One screw has to hold an air cylinder's end cap and also serve as the customer's mounting point. Datum: the seat under its head, 6.2 mm below the cap's outer face.

- The seat is 10.5 mm wide. Below it come 6.05 mm of cap and 5 mm of barrel with a 7.4 mm hole, then an M7 x 0.75 thread in aluminium to 22.5 mm below the datum.
- The customer's M5 screw comes from outside, reaches 10 to 15 mm below the outer face and is tightened to 4 N m. Its thread starts 4.5 mm below that face, under a 7.5 mm counterbore.
- Alternatively an M4 screw passes right through.
- Two screws hold a cap against 602 N of air and 1,250 N of end impact.
- It is tightened to 4 N m from outside; nothing may stand proud.

6,000 are needed a year.

A hollow screw does both jobs. It is turned from free-cutting steel, which suits 6,000 pieces with two threads each, then broached and zinc plated.

The head is 10 x 6 mm and lies 0.2 mm below the cap's face. A round 7.5 mm counterbore leaves nothing to turn the screw by, so the corners of a 7 mm hexagon are broached into it, 3.8 mm deep.

The M5 thread ends 10 mm below the seat, 1.2 mm beyond the longest mounting screw. Only there does the outer M7 thread begin, so the two threads never weaken the same section. It runs to 21 mm and grips about 9.5 mm of aluminium. The rest of the bore is 4.2 mm and passes an M4 screw.

On the threaded end's 15.2 mm² the customer's 4,000 N makes 263 MPa. The screw's own 2,860 N doesn't add to that, because the mounting face presses on the cap and unloads the head. Drawn bar of this thickness yields at 410 MPa or so.

The model, in build123d:

```python
"""Cap screw. The face under the head lies on z = 0."""

import math
from build123d import *

BREAK = 0.2  # chamfer of outlines, hole mouths and thin lands
DRILL_POINT = 140
M5 = (5, 0.8, 4.2, 5.5)
M7_FINE = (7, 0.75, 6.25, 7.4)
MOUNT_CBORE_D, MOUNT_CBORE_DEPTH = 7.5, 4.5
MOUNT_REACH = 15  # the longest mounting screw's reach below the cap's outer face
SCREW_HEAD_D = 10
SCREW_HEAD_H = 6
SCREW_MOUTH = 0.5
SCREW_L = 21
SCREW_TIP_D = 6
SCREW_KEY, SCREW_KEY_DEPTH = 7.1, 3.8  # corners for a 7 mm key, broached into the counterbore
SCREW_SEAT_DEPTH = 6.2
SCREW_SUNK = SCREW_SEAT_DEPTH - SCREW_HEAD_H
SCREW_CBORE_DEPTH = MOUNT_CBORE_DEPTH - SCREW_SUNK
SCREW_TAP_DEPTH = MOUNT_REACH + 1.5 * M5[1] - SCREW_SUNK


def point_length(d):
    """Length of a drill's point."""
    return d / 2 / math.tan(math.radians(DRILL_POINT / 2))


def half_section(points):
    """The sketch of a round piece from its (radius, height) corners."""
    with BuildSketch(Plane.XZ) as half:
        with BuildLine():
            Polyline(*points, close=True)
        make_face()
    return half.sketch


def stepped_hole(*steps, mouth=BREAK, pointed=False):
    """What a hole of (diameter, depth) steps takes out below z = 0, with a chamfered mouth and, if pointed, the drill's cone."""
    points, top = [(0, 0)], 0
    if mouth:
        points, top = [(0, 0), (steps[0][0] / 2 + mouth, 0)], mouth
    for d, depth in steps:
        points += [(d / 2, -top), (d / 2, -depth)]
        top = depth
    points.append((0, -top - (point_length(steps[-1][0]) if pointed else 0)))
    with BuildPart() as hole:
        revolve(half_section(points), Axis.Z)
    return hole.part


head, shank, tip = SCREW_HEAD_D / 2, M7_FINE[0] / 2, SCREW_TIP_D / 2
with BuildPart() as screw:
    revolve(half_section([(0, SCREW_HEAD_H), (head - BREAK / 2, SCREW_HEAD_H), (head, SCREW_HEAD_H - BREAK / 2), (head, 0), (shank, 0),
                          (shank, shank - tip - SCREW_L), (tip, -SCREW_L), (0, -SCREW_L)]), Axis.Z)
    with Locations((0, 0, SCREW_HEAD_H)):
        add(stepped_hole((MOUNT_CBORE_D, SCREW_CBORE_DEPTH), (M5[0], SCREW_TAP_DEPTH), (M5[2], SCREW_HEAD_H + SCREW_L), mouth=SCREW_MOUTH), mode=Mode.SUBTRACT)
    with BuildSketch(Plane.XY.offset(SCREW_HEAD_H)):
        RegularPolygon(SCREW_KEY / 2, 6, major_radius=False)
    extrude(amount=-SCREW_KEY_DEPTH, mode=Mode.SUBTRACT)

result = screw.part
```
